- **Job:** carry six read heads over three disks, and the coil that swings them. Needed: 500,000 a year.
- **Datum:** the pivot axis, x toward the heads, z from the middle disk.
- **Disks:** 1.27 mm thick, at z −4.5, 0 and 4.5; a head works on each face.
- **Heads:** their mounts are swaged into 2 mm holes at x 32.
- **Pivot:** a cartridge of 13 mm, bonded in; its flange rests on the block at z 7.5.
- **Coil:** bonded in, 2.2 mm thick, its legs 3.5 mm wide at ±27° behind the pivot, 12.5 to 30.6 mm out. The magnets leave 3.2 mm.
- **Stops:** 10 mm rubber sleeves, centred at (−17.0, ±19.5) when the block meets them at the ends of its swing.
- **Latch pin:** 1.5 mm, at (−24.9, 16.3).
- **Inertia latch:** when a jolt starts to turn the parked block, a hook catches the fork's tip on the −y side, which reaches 32.3 mm from the pivot along the coil leg.
- **Preamplifier:** 6 × 13 mm, on the −y side of the hub.
- **Balance:** within 0.5 g·mm when complete, so that shaking doesn't turn it.
- **Torque:** 0.065 N·m.

What matters most is that all the arms stand at the right height and square to the bore. So hub, arms and coil fork are die-cast in one lump of aluminium A380, held by a cast spigot, and the flange's seat, the bore and the slits are cut in one set-up. The spigot is then faced off.

Three slits of 3.0 mm leave four arms, 1.5 mm thick, with 0.87 mm between arm and disk for the heads' mounts. The arms taper from 12 mm wide at the hub to 5 mm at the tip, and a window lightens them.

The fork is 2.2 mm thick like the coil, so both run with 0.5 mm to each magnet. Its outer edges, 4.6 mm from the middle of each coil leg, meet the stops.

A flat on the −y side of the hub takes the preamplifier. A lump on the other side, out to 9.65 mm, balances the whole.

CAD program (CadQuery, mm):

```python
"""Arm block."""

from math import cos, radians, sin, tan
import cadquery as cq

DISK_PITCH = 4.5
STACK_MID = 15.2
DISKS = [STACK_MID + k * DISK_PITCH for k in (-1, 0, 1)]
CARTRIDGE_BORE = 13.03
HUB_R = 8.5
ARM_T = 1.5
ARM_END = 35
SWAGE_AT = 32
SWAGE_D = 2
SLIT = DISK_PITCH - ARM_T
BLOCK_H = 3 * DISK_PITCH + ARM_T
ARM = [(ARM_END, 2.5, 1.5), (6, 6), (0, 6)]
ARM_WINDOW, COUNTERWEIGHT = [(17.1, 1.7, 1.2), (12, 2.2, 1.5)], 9.65  # these balance the actuator on its pivot
COIL_ANGLE = 27
COIL_LEG = (12.5, 30.6)
COIL_WINDING = 3.5
FORK_OUT, FORK_TIP, FORK_BARB, FORK_T = 4.6, 31, 32.3, 2.2
PREAMP_LAND = (-5, 2)
LATCH_PIN_D = 1.5


def outline(points):
    """A closed wire through (x, y) or (x, y, corner radius)."""
    face = cq.Face.makeFromWires(cq.Wire.makePolygon([cq.Vector(*p[:2]) for p in points], close=True))
    for x, y, radius in (p for p in points if len(p) > 2):
        corner = min(face.Vertices(), key=lambda v: (v.Center() - cq.Vector(x, y, 0)).Length)
        face = face.fillet2D(radius, [corner])
    return face.outerWire()


def across_y(half):
    return half + [(x, -y, *rest) for x, y, *rest in half[::-1]]


def turned(point, angle):
    c, s = cos(radians(angle)), sin(radians(angle))
    return point[0] * c - point[1] * s, point[0] * s + point[1] * c


def sector(radii, start, end, z, height):
    (inner, outer), angles = radii, (start, (start + end) / 2, end)
    a, b = ([turned((r, 0), angle) for angle in angles] for r in (inner, outer))
    return (
        cq.Workplane("XY", origin=(0, 0, z))
        .moveTo(*a[0])
        .threePointArc(a[1], a[2])
        .lineTo(*b[2])
        .threePointArc(b[1], b[0])
        .close()
        .extrude(height)
    )


def on_leg(along, out):
    """A place beside the middle line of the coil's leg, which points at the pivot."""
    return turned((-along, out), -COIL_ANGLE)


LATCH_AT = on_leg(FORK_TIP - 1.4, (COIL_WINDING / 2 + FORK_OUT) / 2)


def fork_arm(tip):
    inside = COIL_WINDING / 2 + 0.03
    return [(0, 5), on_leg(6, FORK_OUT), (*on_leg(tip, FORK_OUT), 0.4), (*on_leg(tip, inside), 0.5), (*on_leg(COIL_LEG[0] - 0.04, inside), 3)]


def arm_window():
    """The window's upper half, which widens from the middle of the block"""
    depth = BLOCK_H / 2 + 1
    middle = outline(across_y(ARM_WINDOW))
    rim = middle.offset2D(depth * tan(radians(1.5)), "intersection")[0]
    return cq.Solid.makeLoft([middle, rim.moved(cq.Location((0, 0, depth)))], True)


def block_casting():
    """Hub, arms in one lump, the preamplifier's land and the coil's fork, whose longer tip the inertia latch catches"""
    profile = cq.Sketch().circle(HUB_R).face(outline(across_y(ARM))).clean()
    block = cq.Workplane("XY").placeSketch(profile).extrude(BLOCK_H / 2, both=True, taper=1.3)

    land_x, land_w = sum(PREAMP_LAND) / 2, PREAMP_LAND[1] - PREAMP_LAND[0]
    counterweight = (
        cq.Workplane("XY")
        .center(land_x, COUNTERWEIGHT / 2)
        .rect(land_w, COUNTERWEIGHT)
        .extrude(BLOCK_H / 2 - 1, both=True, taper=1.3)
    )
    block = block.union(counterweight)

    window = cq.Workplane(obj=arm_window())
    block = block.cut(window).cut(window.mirror("XY"))

    land_h, draft = BLOCK_H - 2, 2.5 * tan(radians(3))
    land = (
        cq.Workplane("XZ", origin=(land_x, -HUB_R, 0))
        .rect(land_w, land_h)
        .workplane(offset=-2.5)
        .rect(land_w + 2 * draft, land_h + 2 * draft)
        .loft(ruled=True)
    )
    fork = (
        cq.Workplane("XY")
        .add(outline(fork_arm(FORK_TIP) + across_y(fork_arm(FORK_BARB))[5:]))
        .toPending()
        .extrude(FORK_T / 2, both=True)
    )
    return block.union(land).union(fork)


block = block_casting()
for z in DISKS:  # slits between the arms
    block = block.cut(sector((HUB_R + 0.05, ARM_END + 5), -50, 50, z - STACK_MID - SLIT / 2, SLIT))
for place, d in (((0, 0), CARTRIDGE_BORE), ((SWAGE_AT, 0), SWAGE_D), (LATCH_AT, LATCH_PIN_D + 0.05)):
    block = block.cut(cq.Workplane("XY").center(*place).circle(d / 2).extrude(BLOCK_H, both=True))

result = block
```
